In a robot wrist, a small servo motor drives a joint through a toothed belt, and this plate holds the motor so that the belt can be tensioned. Take the motor's axis as the datum. The motor has a 50 mm pilot and a 7 mm flange with four M5 holes on a 70 mm circle, at 45 degrees. The plate lies in a recess of 132 × 72 mm in the casting, with M5 threads at (±53, ±21). The belt runs along x, pulls with 200 N and needs 2 mm of adjustment either way. Make 400 a year.

Slots along x let the whole plate slide, so the belt needs no idler. Each slot is 9.5 × 5.5 mm, which gives an M5 screw 2 mm either way. Four screws at about 5 kN each hold 4 × 5,000 × 0.15 = 3,000 N by friction, far above the belt's 200 N.

The plate is 124 × 68 mm, which leaves 4 mm at each end of the recess for that travel. It is laser-cut from 8 mm 6061. An M5 × 14 screw through the motor's flange then finds 7 mm of thread.

The laser gives only the outline and a rough 48 mm hole. The 50 mm pilot bore, the threads and the slots are machined in one set-up, so that the motor slides square to its belt.

The model, in build123d:

```python
"""J5 motor plate."""

import math
from typing import NamedTuple
from build123d import *

PITCH = {3: 0.5, 4: 0.7, 5: 0.8, 6: 1, 8: 1.25, 10: 1.5, 12: 1.75, 14: 2, 16: 2, 20: 2.5}
CLEARANCE = {3: 3.4, 4: 4.5, 5: 5.5, 6: 6.6, 8: 9, 10: 11, 12: 13.5, 14: 15.5, 16: 17.5}
TAP_DRILL = {3: 2.5, 4: 3.3, 5: 4.2, 6: 5, 8: 6.8, 10: 8.5, 12: 10.2, 14: 12, 16: 14, 20: 17.5}
ACROSS = {"+X": (0, 1, 0), "-X": (0, -1, 0), "+Y": (1, 0, 0), "-Y": (1, 0, 0), "+Z": (1, 0, 0), "-Z": (1, 0, 0)}


class Bore(NamedTuple):
    """A round seat; rough is the hole that is there before it is cut, and start the depth at which it begins."""
    at: Plane
    d: float
    depth: float
    rough: float = 0
    start: float = 0
    lead: float = 0


class Pocket(NamedTuple):
    at: Plane
    points: list
    width: float
    height: float
    radius: float
    depth: float
    radial: bool = False


class Holes(NamedTuple):
    """kind: drill, ream, tap (blind) or tap through; sink: a counterbore's diameter and depth."""
    at: Plane
    points: list
    d: float
    depth: float
    kind: str = "drill"
    sink: tuple = ()
    blind: bool = False
    fine: float = 0  # the pitch of a fine thread


def facing(way, x=0, y=0, z=0):
    """The plane through a point that looks along one of the six axis directions."""
    normal = [(1 if way[0] == "+" else -1) * (way[1] == axis) for axis in "XYZ"]
    return Plane((x, y, z), x_dir=ACROSS[way], z_dir=normal)


def polar(radius, angle):
    return radius * math.cos(math.radians(angle)), radius * math.sin(math.radians(angle))


def bolt_circle(d, count, first=0):
    return [polar(d / 2, first + 360 * k / count) for k in range(count)]


def corners(x, y):
    return [(x, y), (-x, y), (-x, -y), (x, -y)]


def outline(points):
    """A polygon; a corner's third number is its radius."""
    with BuildSketch() as sketch:
        with BuildLine():
            Polyline([p[:2] for p in points], close=True)
        make_face()
        for u, v, *radius in points:
            if radius:
                fillet(sketch.vertices().sort_by_distance((u, v, 0))[0], radius[0])
    return sketch.sketch.face()


def oblong(x0, x1, y0, y1, radius=0):
    return outline([(x, y, radius) if radius else (x, y) for x, y in ((x0, y0), (x1, y0), (x1, y1), (x0, y1))])


def prism(shape, at, start, end, mode=Mode.ADD, taper=0):
    """Extrudes a flat shape from one height over a plane to another."""
    way = at.z_dir * math.copysign(1, end - start)
    face = at.offset(start) * shape
    face = face if face.normal_at().dot(way) > 0 else -face
    extrude(face, abs(end - start), dir=way, taper=taper, mode=mode)


def spin(profile, at=Plane.XY, mode=Mode.ADD):
    """Revolves (radius, height) corners about a plane's normal."""
    revolve(at.location * (Plane.XZ * outline(profile)), Axis(at.origin, at.z_dir), mode=mode)


def bore(seat):
    r, top = seat.d / 2, -seat.start
    mouth = [(r, top - seat.lead), (r + seat.lead, top)] if seat.lead else [(r, top)]
    spin([(0, -seat.depth), (r, -seat.depth), *mouth, (0, top)], seat.at, Mode.SUBTRACT)


def pocket_places(cut):
    return [Location((x, y), math.degrees(math.atan2(y, x)) if cut.radial else 0) for x, y in cut.points]


def pocket(cut):
    with BuildSketch() as sketch:
        with Locations(*pocket_places(cut)):
            if 2 * cut.radius < cut.height:
                RectangleRounded(cut.width, cut.height, cut.radius)
            else:
                SlotOverall(cut.width, cut.height)
    extrude(cut.at * sketch.sketch, cut.depth, dir=-cut.at.z_dir, mode=Mode.SUBTRACT)


def drilled_depth(holes):
    return holes.depth + (3 * PITCH[holes.d] if holes.kind == "tap" else holes.kind == "ream" and holes.blind)


def drill_size(holes):
    if holes.kind.startswith("tap"):
        return holes.d - holes.fine if holes.fine else TAP_DRILL[holes.d]
    return holes.d - (0.2 if holes.d <= 13 else 0.5) * (holes.kind == "ream")


def drill(*patterns):
    for holes in patterns:
        r, pilot, deep = holes.d / 2, drill_size(holes) / 2, drilled_depth(holes)
        mouth = [(holes.sink[0] / 2, 0), (holes.sink[0] / 2, -holes.sink[1]), (r, -holes.sink[1])] if holes.sink else [(r, 0)]
        end = [(pilot, -holes.depth), (pilot, -deep)] if deep > holes.depth else []
        with BuildPart() as hole:
            spin([(0, 0), *mouth, (r, -holes.depth), *end, (0, -deep)])
        with Locations(holes.at), Locations(*holes.points):
            add(hole.part, mode=Mode.SUBTRACT)


def tapped(at, points, size, depth, through=False):
    return Holes(at, points, size, depth, "tap through" if through else "tap")


J5_PLATE_HOLES = corners(53, 21)


class Servo(NamedTuple):
    name: str
    flange: float
    over_corners: float
    flange_t: float
    pilot: float
    bolts: float
    screw: int
    length: float
    shaft: float
    shaft_l: float
    shoulder: float  # where a hub comes to rest
    key: float
    grams: int
    plug: float  # diameter of its power plug

    @property
    def holes(self):
        return bolt_circle(self.bolts, 4, 45)

    @property
    def brake_z(self):
        return -round(0.62 * self.length)

    @property
    def encoder_z(self):
        return -round(0.83 * self.length)

    @property
    def sockets(self):
        """Power with brake, and encoder."""
        return [(side * round(0.85 * self.plug), 0) for side in (-1, 1)]


ORDERED_WITH = "220 V, with 24 V brake, 17-bit multi-turn encoder, shaft seal and PTC thermal protector"  # the motors run in closed castings
SERVO_600 = Servo(f"AC servo motor 80 flange 0.6 kW 1.91 Nm at 3000 rpm, {ORDERED_WITH}", 80, 104, 8, 70, 90, 6, 130, 19, 35, 8, 6, 3100, 13)
SERVO_400 = Servo(f"AC servo motor 60 flange 0.4 kW 1.27 Nm at 3000 rpm, 5000 at most, {ORDERED_WITH}", 60, 80, 7, 50, 70, 5, 120, 14, 30, 10, 5, 1600, 13)
SLIDE_T, SLIDE_TRAVEL = 8, 4
J5_SLIDE_OUTLINE = (-62, 62, -34, 34, 11)
J4_SLIDE_TAPS = tapped(facing("+Z", z=SLIDE_T), SERVO_600.holes, 6, SLIDE_T, through=True)
J5_SLIDE_TAPS = tapped(J4_SLIDE_TAPS.at, SERVO_400.holes, 5, SLIDE_T, through=True)
J4_SLIDE_PILOT, J5_SLIDE_PILOT = (Bore(J4_SLIDE_TAPS.at, motor.pilot, SLIDE_T, motor.pilot - 2) for motor in (SERVO_600, SERVO_400))
SLIDE_SLOT = (SLIDE_TRAVEL + CLEARANCE[5], CLEARANCE[5], CLEARANCE[5] / 2, SLIDE_T)
J5_SLIDE_SLOTS = Pocket(J5_SLIDE_TAPS.at, J5_PLATE_HOLES, *SLIDE_SLOT)

with BuildPart() as plate:
    prism(oblong(*J5_SLIDE_OUTLINE), Plane.XY, 0, SLIDE_T)
    bore(J5_SLIDE_PILOT)
    pocket(J5_SLIDE_SLOTS)
    drill(J5_SLIDE_TAPS)

result = plate.part
```
